- Job: conduct 50 A from a breaker's top neutral terminal to its fixed contact tip, and guide the arc over a stack of steel plates.
- Datum: middle of the tip's upper face; the tip is 3.4 x 4 mm and is pressed up with 5.5 N.
- Terminal: an M5 screw, axis 39.3 mm up, bears 0.6 mm in front of the datum. Its cage, 8 mm wide inside, draws the cable against the other side. 2.5 Nm gives about 2.5 / (0.2 x 0.005) = 2,500 N.
- The case's top, with the wire mouth, is 46.1 up. No finger may touch live metal.
- A case shelf, underside 32.85 up, has an opening 7.3 wide and can take the cable's pull.
- A rivet's plastic sleeve, 4.8 in diameter, crosses 0.5 in front and 3.7 up.
- Top arc plate: 1.3 below, from 3.4 to 14.4 behind.
- Faults reach 6 kA. Yearly need: 200,000.

One piece of copper strip does the whole job, so there is no joint between terminal and contact foot. It is cut and bent in a progressive die, then silver-plated.

- **Section:** 1.2 x 7 mm, or 50 / 8.4 = 6 A/mm². The width leaves 0.5 mm on each side in the cage. The clamping force passes through the thickness from screw to cable, so it doesn't bend the bar.
- **Top end:** it stops 3 mm below the case's top, out of a fingertip's reach.
- **Wings:** below the shelf the bar widens to 9 mm. Each wing catches 0.85 mm of shelf, so a pulled cable can't draw the bar out.
- **Step:** a straight bar would run into the rivet's sleeve. This one steps 3.6 mm forward and passes in front of the sleeve and under it.
- **Foot:** it runs on 11.3 mm behind the tip's middle, 7.9 mm of that over the top plate at a gap of 1.3 mm. The arc can travel along it into the stack.

The model, in build123d:

```python
"""Neutral bar.

x runs toward the back and y up; the brief's datum lies at (-25.3, 45.9, 0).
"""

import math
from build123d import *

HEIGHT = 92
DRAFT = 0.55
PLAY = 0.15
TERMINAL_Y = 6.8
STRIP_T, STRIP_W, WING_R = 1.2, 7, 0.6  # half-hard copper strip
WING = 9
PLATE_X = -25.9
PLATE_END = 3  # the bar ends this far inside the wire mouth, beyond a fingertip
CAGE_H = 8.6
ROOF = TERMINAL_Y + CAGE_H / 2 + PLAY
SHELF = HEIGHT - ROOF
SHELF_T = 2
CONTACT = Vector(-25.3, 45.1)
TIP_T = 0.8


def line(corners, close=False):
    """Straight lines through the corners; a third number rounds its corner."""
    points = [c if isinstance(c, Vector) else Vector(*c[:2]) for c in corners]
    radii = [c[2] if isinstance(c, tuple) and len(c) > 2 else 0 for c in corners]
    return rounded(points, radii, close)


def rounded(points, radii, close=False):
    stops = []
    for before, here, after, radius in zip([points[-1], *points], points, [*points[1:], points[0]], radii):
        back, on = (before - here).normalized(), (after - here).normalized()
        half = math.radians(back.get_angle(on)) / 2
        reach = radius and radius / math.tan(half)
        crown = radius and here + (back + on).normalized() * (radius / math.sin(half) - radius)
        stops.append((here + back * reach, crown, here + on * reach))
    edges = []
    for (start, crown, end), following in zip(stops, stops[1:] + stops[:close]):
        if crown:
            edges.append(Edge.make_three_point_arc(start, crown, end))
        edges.append(Edge.make_line(end, following[0]))
    return Wire(edges)


def profile(corners):
    face = Face(line(corners, close=True))
    return face if face.normal_at().Z > 0 else -face


def oblong(x0, y0, x1, y1, radius=0):
    return profile([(x0, y0, radius), (x1, y0, radius), (x1, y1, radius), (x0, y1, radius)])


def prism(sketch, low, high, lean=DRAFT, true_at=0):
    """An extrusion that narrows upward by its draft, and has the sketch's size at true_at."""
    solid = Solid.extrude(Pos(0, 0, low) * sketch.face(), (0, 0, high - low))
    sides = [face for face in solid.faces() if abs(face.normal_at().Z) < 0.5]
    return solid.draft(sides, Plane.XY.offset(true_at), lean) if lean else solid


def slab(sketch, low, high):
    return prism(sketch, low, high, 0)


def strip(path, thickness, width, radius=None):
    """Strip that is bent along the path of its middle, with this inside radius."""
    bend = (radius or thickness) + thickness / 2
    middle = line([path[0], *[(*corner, bend) for corner in path[1:-1]], path[-1]])
    section = Plane(middle @ 0, (0, 0, 1), middle % 0) * Face.make_rect(width, thickness)
    return Solid.sweep(section, middle)


MID_X, FOOT_Y, TOP_Y = PLATE_X + STRIP_T / 2, CONTACT.Y + TIP_T + STRIP_T / 2, HEIGHT - PLATE_END
LINE_WINGS = (75.5, SHELF - SHELF_T - PLAY)
HORN = [(MID_X, 55), (-28.9, 51.9), (-28.9, FOOT_Y)]
BAR_PATH = [(MID_X, TOP_Y), *HORN, (-14, FOOT_Y)]


def wings(low, high, width=WING, x=PLATE_X):
    """The wide part of a strip, which bears on a wall of the case."""
    return Plane.YZ * slab(oblong(low, -width / 2, high, width / 2, WING_R), x, x + STRIP_T)


with BuildPart() as bar:
    add([strip(BAR_PATH, STRIP_T, STRIP_W), wings(*LINE_WINGS)])

result = bar.part
```
